A lift frame is pushed up by four links. Each link needs an anchor under the frame.

- The frame has a milled seat, 26 x 88 mm, in its underside. Above the seat 11 mm of steel is left, which can be tapped, but only 9 mm over most of the seat's outer half, where the turntable's bearing ring is let into the frame's top. No screw may reach that ring.
- A ground 20 mm pin must be held tight, with its axis level, 23 mm below the middle of the seat and square to the seat's length. Its seat is 24 mm long.
- The link runs beside the anchor. Its middle is 26 mm to one side of the seat's middle.
- The link pushes up with 3.8 kN at worst.
- 6,000 a year.

The link pushes from one side, so the anchor must resist tipping as well as the push. I use 25 mm C45 plate, nearly as thick as the seat is wide, laser cut to a T.

The pin is pressed into a 20 mm hole, with 9 mm of steel round it. The foot is 76 mm long and 17 mm high, and two M8 screws go up through it into the frame. They stand 28 mm each side of the middle, so their heads clear the 38 mm eye.

The push acts 13.5 mm outside the foot's edge. The screws pull 12.5 mm inside it, so they share 3.8 × 13.5/12.5 = 4.1 kN, or 2.1 kN each. That is little for an M8, even with only 8 mm of thread in the frame.

The model, in CadQuery:

```python
"""Lug. The origin is on the pin's axis, at one face of the plate; z runs along the pin and y is up, so the frame's seat lies on y = 23."""

import cadquery as cq

CLEAR = {3: 3.4, 4: 4.5, 5: 5.5, 6: 6.6, 8: 9, 10: 11}  # clearance holes, ISO 273
SIDES = (-1, 1)
LUG_DROP = 23
LUG_SCREW = 28
LUG_FOOT = 17
CRANK_T = 25
LINK_PIN = dict(seat=20)

lug = (
    cq.Workplane("XY")
    .moveTo(-19, 0)
    .threePointArc((0, -19), (19, 0))
    .lineTo(19, LUG_DROP - LUG_FOOT)
    .lineTo(LUG_SCREW + 10, LUG_DROP - LUG_FOOT)
    .lineTo(LUG_SCREW + 10, LUG_DROP)
    .lineTo(-LUG_SCREW - 10, LUG_DROP)
    .lineTo(-LUG_SCREW - 10, LUG_DROP - LUG_FOOT)
    .lineTo(-19, LUG_DROP - LUG_FOOT)
    .close()
    .extrude(CRANK_T)
)
lug = (
    lug.edges("|Z")
    .edges().filter(lambda e: abs(e.Center().y - LUG_DROP + LUG_FOOT) < 0.1)
    .fillet(2)
)
lug = lug.faces(">Z").workplane(origin=(0, 0, CRANK_T)).hole(LINK_PIN["seat"])
lug = (
    lug.faces(">Y")
    .workplane(origin=(0, LUG_DROP, CRANK_T / 2))
    .pushPoints([(side * LUG_SCREW, 0) for side in SIDES])
    .hole(CLEAR[8])
)

result = lug
```
